Two hold-downs keep a 21 kg battery in place in a robot that drives over kerbs.

Measured from the hull floor and the battery's centre:
- The battery is 360 mm wide across the hull and 165 mm high. It stands on a 2 mm cradle and a 5 mm foam pad, which should be squeezed to 3.5 mm.
- Sunk hand grips fill the middle 76 mm of its length. The hold-downs sit 65 mm ahead of and behind the centre.
- The floor has a 6.6 mm hole for an M6 screw 197 mm to each side. It is flat out to 236 mm.
- Above it, the hull's long rails begin 208 mm to each side. The hold-downs go in and out between them, from above.
- A deck rib passes 180 mm above the floor.
- Each hold-down takes 310 N upwards, half the battery's weight at 3 g.
- 200 a year. They are removed to change the battery.

The height inside the strap sets the foam's squeeze: 2 + 3.5 + 165 = 170.5 mm. Its feet then come down on the floor just as the pad reaches 3.5 mm, whatever the fitter's torque. With 2 mm sheet the top is at 172.5 mm, 7.5 mm below the rib.

I fold it from one strip of S235, 40 mm wide, with four bends; the feet go first. At that width it clears the hand grips by 7 mm. The legs stand 365 mm apart inside, 2.5 mm clear of the battery on each side. The feet end 206 mm out, so they pass the rails with 2 mm to spare on each side.

Upward load bends the feet. Each takes 155 N about 13.5 mm from its screw, which gives 2,090 N mm. Beside the screw's hole the section modulus is 22.3 mm³, so that is 94 MPa. One 6.6 mm hole in each foot takes the screw, and powder coating protects the steel.

The model, in CadQuery:

```python
"""Battery strap."""

import cadquery as cq

FLOOR_Z = 180
SKIN, SKIN_BEND = 2, 2  # thickness of the hull floor; inner bend radius of the strap
CLEAR = {3: 3.4, 4: 4.5, 5: 5.5, 6: 6.6, 8: 9, 10: 11}  # ISO 273 medium
FLOOR_TOP = FLOOR_Z + SKIN
BATTERY = (270, 360, 165)
PAD_SET = 3.5
CRADLE_T = 2
STRAP_W = 40
STRAP_T = 2
STRAP_FOOT = 206
STRAP_BOLT_Y = 197
BATTERY_Z = FLOOR_TOP + CRADLE_T + PAD_SET


def at_bend(edge):
    """Whether the edge lies at a bend, not at the end of a foot."""
    return abs(edge.Center().y) < STRAP_BOLT_Y


half, top = BATTERY[1] / 2 + 2.5, BATTERY_Z + BATTERY[2] - FLOOR_TOP
inside = [(-STRAP_FOOT, 0), (-half, 0), (-half, top), (half, top), (half, 0), (STRAP_FOOT, 0)]
outside = [
    (STRAP_FOOT, STRAP_T),
    (half + STRAP_T, STRAP_T),
    (half + STRAP_T, top + STRAP_T),
    (-half - STRAP_T, top + STRAP_T),
    (-half - STRAP_T, STRAP_T),
    (-STRAP_FOOT, STRAP_T),
]

strap = cq.Workplane("YZ").polyline(inside + outside).close().extrude(STRAP_W / 2, both=True)

# inner, then outer radii of the bends
strap = strap.edges("|X and (not (<Z or >Z))").filter(at_bend).fillet(SKIN_BEND)
strap = strap.edges("|X and (<Z or >Z)").filter(at_bend).fillet(SKIN_BEND + STRAP_T)

strap = (
    strap.copyWorkplane(cq.Workplane("XY"))
    .pushPoints([(0, -STRAP_BOLT_Y), (0, STRAP_BOLT_Y)])
    .circle(CLEAR[6] / 2)
    .cutBlind(2 * STRAP_T)
)

result = strap
```
